Design the lower body of a small tracked robot for dry outdoor use, 1,000 a year. It holds cells and a board, and everything bolts to it.

Datum: x from the centreline, y rearward from mid-deck, z up from the ground.
- Motors: gearboxes lie flat against the body at x ±40. Their 33 mm cans enter at (y −40, z 48); M3 bolts at (−74, 35) and (−74, 61).
- Side plates, 8 mm further out: M4 at (−8, 55), (20, 43), (57, 43), (57, 56), (95.3, 45.7); 4 mm pins at (−14, 46), (38, 46).
- Supply board, 60 mm wide: M3 at x ±9.75, y −12 and x ±25.5, y 67.5.
- Lid: rests at z 79 with 61 N of payload. From y ±79.5 its 2 mm sheet slopes down at 45 degrees, to y −99.5 and 109.5 on the outside. Its 45-degree flanges face down and outward, with M3 threads at x ±24.5, (−83.2, 44.7) and (91.8, 33.3).

Keep the underside above z 22.

Everything is dropped in from above or bolted on from the sides, so I make an open trough: floor, two walls and a sloping lip at each end, all from one blank. At 1,000 a year, laser cutting and folding need no tool of their own. I use 2 mm 5052, which folds well at a 2 mm inside radius, and powder coat it.

The floor's underside is at z 26. The walls run up to z 79, so the lid stands on their edges and the payload presses in line with the sheet. Between them are 76 mm for the 60 mm board.

The motor holes are 34 mm. Their lower edge would lie 1 mm from the bend and distort, so I open them downward, 26 mm wide, right through it.

Nuts, standoffs and pins are clinched into plain round holes. The lips lie outside the lid's flanges at 45 degrees. The nose lip has slots with 1.5 mm of float, which take up the scatter of the bends.

The part in CadQuery (millimetres):

```python
"""Hull."""

import math
import cadquery as cq

SIDES = (1, -1)
M3_CLEAR = 3.4
M3_CLINCH, M4_STANDOFF = 4.2, 7.1  # mounting holes of self-clinching nuts and standoffs
CLINCH_PIN_D = 4
SHEET = 2
BEND_R = 2
BEND_OUT = BEND_R + SHEET
DECK = 81
UNDER_DECK = DECK - SHEET
SLOPE = 45
SETBACK = BEND_OUT * math.tan(math.radians(SLOPE / 2))
BROW = 79.5  # where the outer faces of the lid's top and its sloping ends would meet
NOSE, TAIL = -1, 1
RUN = {NOSE: 20, TAIL: 30}
RETURN_SCREW = {NOSE: 23, TAIL: 25}
LIP_SCREW_X = 24.5
BELLY = 26
HULL_W = 80
WALL_FOOT = BELLY + BEND_OUT
WALL = [(-81, WALL_FOOT), (90, WALL_FOOT), (107, 47), (107, 50), (78, UNDER_DECK), (-78, UNDER_DECK), (-98, 59), (-98, 47)]
WALL_SLOT_AT, WALL_SLOT = (-93, 50), (2.5, 6)
LIP, LIP_W, LIP_NOTCH, LIP_CLIP = {NOSE: 30, TAIL: 15}, 66, (36, 2), 2.5
LIP_ROOT = {e: BROW + 2 * RUN[e] - (DECK - BELLY) + SHEET / math.sin(math.radians(SLOPE)) for e in RUN}
LIP_SCREW = {e: (DECK - RUN[e] - BELLY) / math.sin(math.radians(SLOPE)) - SHEET - RETURN_SCREW[e] for e in RUN}
LIP_FLOAT = 1.5  # slots in the nose lip take up the scatter of the bends
MOTOR_HOLE, MOTOR_RELIEF = 34, 26
HULL_BOLTS = [(-8, 55), (20, 43), (57, 43), (57, 56)]
LOCATING_PINS = [(-14, 46), (38, 46)]
SPROCKET_AT = (-72, 48)
CAN_OFFSET = 32
CAN_AT = (SPROCKET_AT[0] + CAN_OFFSET, SPROCKET_AT[1])
GEARBOX_BOLTS = [(-2, e * 13) for e in SIDES]
IDLER_AT = (83, 56)
IDLER_LEVER = 16
IDLER_ANGLE = -40
SUPPLY_Y = 25.5
CELL_PITCH = 19.5
SUPPLY_HOLES = [(s * CELL_PITCH / 2, -37.5) for s in SIDES] + [(s * 25.5, 42) for s in SIDES]  # the front pair lies between the cells


def polar(at, length, angle):
    return (at[0] + length * math.cos(math.radians(angle)), at[1] + length * math.sin(math.radians(angle)))


IDLER_PIVOT = polar(IDLER_AT, IDLER_LEVER, IDLER_ANGLE)
HULL_SPACERS = HULL_BOLTS + [IDLER_PIVOT]


def symmetric(half):
    return list(half) + [(-c[0], *c[1:]) for c in reversed(half)]


def folded(start, angle):
    return cq.Plane(
        start.location
        * cq.Location((0, 0, -BEND_OUT))
        * cq.Location((0, 0, 0), (1, 0, 0), -angle)
        * cq.Location((0, 0, BEND_OUT))
    )


def bend(start, left, right, angle):
    return (
        cq.Workplane(cq.Plane(start.origin, start.xDir, start.yDir))
        .polyline([(left, 0), (right, 0), (right, SHEET), (left, SHEET)])
        .close()
        .revolve(angle, (0, BEND_OUT), (-1, BEND_OUT))
    )


def keel_plane(end):
    return cq.Plane((0, end * (LIP_ROOT[end] - SETBACK), BELLY), (-end, 0, 0), (0, 0, -1))


def lip_plane(end):
    return folded(keel_plane(end), SLOPE)


FLOOR_ENDS = (SETBACK - LIP_ROOT[NOSE], LIP_ROOT[TAIL] - SETBACK)
WALL_BENDS = [(FLOOR_ENDS[0], CAN_AT[0] - MOTOR_RELIEF / 2), (CAN_AT[0] + MOTOR_RELIEF / 2, FLOOR_ENDS[1])]
SUPPLY_POSTS = [(x, SUPPLY_Y + y) for x, y in SUPPLY_HOLES]


def make_floor():
    relief = (
        cq.Workplane("XY", origin=(HULL_W / 2 - BEND_OUT, CAN_AT[0], BELLY))
        .rect(2 * SHEET, MOTOR_RELIEF)
        .extrude(SHEET)
        .edges("|Z")
        .fillet(1)
    )
    return (
        cq.Workplane("XY", origin=(0, 0, BELLY))
        .moveTo(0, sum(FLOOR_ENDS) / 2)
        .rect(HULL_W - 2 * BEND_OUT, FLOOR_ENDS[1] - FLOOR_ENDS[0])
        .extrude(SHEET)
        .pushPoints(SUPPLY_POSTS)
        .circle(M3_CLINCH / 2)
        .cutBlind(SHEET)
        .cut(relief)
        .cut(relief.mirror("YZ"))
    )


def make_wall():
    slot = (
        cq.Workplane("YZ", origin=(HULL_W / 2, *WALL_SLOT_AT))
        .rect(*WALL_SLOT)
        .extrude(-SHEET)
        .edges("|X")
        .fillet(0.5)
    )
    return (
        cq.Workplane("YZ", origin=(HULL_W / 2, 0, 0))
        .polyline(WALL)
        .close()
        .extrude(-SHEET)
        .moveTo(*CAN_AT)
        .circle(MOTOR_HOLE / 2)
        .cutBlind(-SHEET)
        .moveTo(CAN_AT[0], CAN_AT[1] - MOTOR_HOLE / 2)
        .rect(MOTOR_RELIEF, MOTOR_HOLE)  # runs out through the bend
        .cutBlind(-SHEET)
        .pushPoints([(SPROCKET_AT[0] + y, SPROCKET_AT[1] + z) for y, z in GEARBOX_BOLTS])
        .circle(M3_CLINCH / 2)
        .cutBlind(-SHEET)
        .pushPoints(HULL_SPACERS)
        .circle(M4_STANDOFF / 2)
        .cutBlind(-SHEET)
        .pushPoints(LOCATING_PINS)
        .circle(CLINCH_PIN_D / 2)
        .cutBlind(-SHEET)
        .cut(slot)
    )


def make_lip(end):
    top, notch, deep = LIP[end] - SETBACK, LIP_NOTCH[0] / 2, LIP_NOTCH[1]
    lip = (
        cq.Workplane(lip_plane(end))
        .polyline(symmetric([(LIP_W / 2, 0), (LIP_W / 2, top - LIP_CLIP), (LIP_W / 2 - LIP_CLIP, top), (notch, top), (notch - deep, top - deep)]))
        .close()
        .extrude(-SHEET)
        .pushPoints([(s * LIP_SCREW_X, LIP_SCREW[end] - SETBACK) for s in SIDES])
    )
    if end == NOSE:
        lip = lip.slot2D(LIP_FLOAT + M3_CLEAR, M3_CLEAR, 90)
    else:
        lip = lip.circle(M3_CLEAR / 2)
    return lip.cutBlind(-SHEET)


side = make_wall()
start = cq.Plane((HULL_W / 2 - BEND_OUT, 0, BELLY), (0, 1, 0), (0, 0, -1))
for a, b in WALL_BENDS:
    side = side.union(bend(start, a, b, 90))

hull = make_floor().union(side).union(side.mirror("YZ"))
for end in (NOSE, TAIL):
    hull = hull.union(bend(keel_plane(end), -LIP_W / 2, LIP_W / 2, SLOPE)).union(make_lip(end))

result = hull
```
